- Lower edge of a hinged lid's right side: it presses on the seal and guides the lid into place.
- Datum: the top of the box's side wall, at its outer face. The wall is 6 mm thick.
- A sponge strip, 6 x 6 mm, lies along the wall's top and covers its full thickness. Shut, it should be 4 mm high.
- The lid's side is a 2 mm aluminium sheet that stands 3 to 5 mm inside the datum. This part runs along its lower edge.
- Flanges at the box's front and rear leave an opening 558 mm long inside the wall.
- A block on the wall's inner face starts 12.5 mm below its top.
- The lid must settle within about 1 mm sideways.
- Rain and spray outside. 200 a year.

A 2 mm sheet edge would cut into the sponge and cover a third of it. An angle gives the seal a broad flat, and its other leg can centre the lid.

I saw it from 6063 angle, 10 x 15 x 3 mm, so the only work is cutting to length and welding it on. The 10 mm flat lies 4 mm above the wall. It starts at the wall's outer face and covers the strip's full width. The strip runs on 12 mm past each end of the angle. There the lid's sheet comes down to the height of the flat's underside and presses the sponge with its 2 mm edge, for the first 5 mm alone. From there on the lid's front or rear flange presses beside it, and the two cover half the strip's width. These corners are the seal's weak spots: look there first if water gets in.

The 15 mm leg points down inside the box. It hangs 1 mm from the wall's inner face, which is the sideways play asked for. It reaches 8 mm below the wall's top, enough to find its place before the sponge is squeezed, and stays 4.5 mm above the block.

At 556 mm long it clears the flanges by 1 mm at each end.

The part in build123d (millimetres):

```python
"""Right lid rim. The origin is the angle's outer corner at its rear end, 10 inside the datum and 7 above it; x points out, y down and z forward."""

from build123d import *

TUB_X = 295
TUB_FLANGE = 16
RIM_W, RIM_H, RIM_T = 10, 15, 3  # an angle under each lid side: its flat covers the seal's full width, and its lip centres the lid 1 inside the wall
RIM_X = TUB_X - TUB_FLANGE - 1
RIGHT_RIM = (-RIM_X, RIM_X)


def lid_rim(start, end):
    with BuildPart() as rim:
        with BuildSketch():
            Rectangle(RIM_W, RIM_T, align=Align.MIN)
            Rectangle(RIM_T, RIM_H, align=Align.MIN)
        extrude(amount=end - start)
    return rim.part


result = lid_rim(*RIGHT_RIM)
```
